Under the glass of a measuring machine runs a ring of aluminium box tube, 50 wide × 100 high with 4 mm walls, standing on granite. A frame above it is levelled on hollow M12 screws and held down by M6 screws that pass through everything into the stone. Twelve supports are needed inside the tube, so that the M6 screws do not squash it.

Taking the granite's surface as zero:
- the support stands on the tube's lower wall, at 4 mm;
- the levelling screw presses on its top at 100 mm, with a flat ring of 11 mm outside diameter around a hexagon 8 mm across flats;
- the M6 screw runs down its axis;
- the clamping force is 6 kN;
- the opening in the tube's top wall can be up to 25 mm.

Dry room; 1,440 a year.

The support is a plain sleeve, 100 − 4 = 96 mm long, which takes the 6 kN straight from the levelling screw to the lower wall and the stone.

The bore is 8 mm, giving the M6 screw 1 mm all round. The outside is 16 mm, so the levelling screw's 11 mm ring stays within the rim even when it sits 2 mm off centre. The sleeve itself sees 6,000/151 = 40 MPa. The small ring is the critical place: centred, about 40 mm² carries the force, or 150 MPa; 2 mm off centre, part of the ring hangs over the bore and about 28 mm² is left, or 215 MPa. S235, which yields at 235 MPa, still stands that; a soft aluminium sleeve would be marked.

Precision tube of 16 × 4 mm already has both diameters, so sawing to length is all the shaping needed, which suits 1,440 pieces. Tumbling takes off the burrs that would tilt the seat, and zinc plating keeps rust away.

The model, in build123d:

```python
"""Stage pillar."""

import math
from build123d import *

STAGE_TUBE = (50, 100, 4)
PILLAR = (16, 4)


def outline(corners):
    """A sketch through corners (u, v), or (u, v, radius) for a rounded one."""
    with BuildSketch() as sketch:
        with BuildLine():
            Polyline(*[c[:2] for c in corners], close=True)
        make_face()
        for r in sorted({c[2] for c in corners if c[2:] and c[2]}):
            fillet([v for v in sketch.vertices() if any(c[2:] == (r,) and math.dist(c[:2], (v.X, v.Y)) < 1e-4 for c in corners)], r)
    return sketch.sketch


def oblong(u, v, r=0):
    return [(u[0], v[0], r), (u[1], v[0], r), (u[1], v[1], r), (u[0], v[1], r)]


def turned(corners, axis="Z", mode=Mode.ADD):
    """An outline of (radius, place along the axis) revolved about Z or X."""
    plane = Plane.XZ if axis == "Z" else Plane.ZX
    revolve(plane * outline(corners), getattr(Axis, axis), mode=mode)


(d, wall), (_, high, floor) = PILLAR, STAGE_TUBE
with BuildPart() as piece:
    turned(oblong((d / 2 - wall, d / 2), (floor, high)))

result = piece.part
```
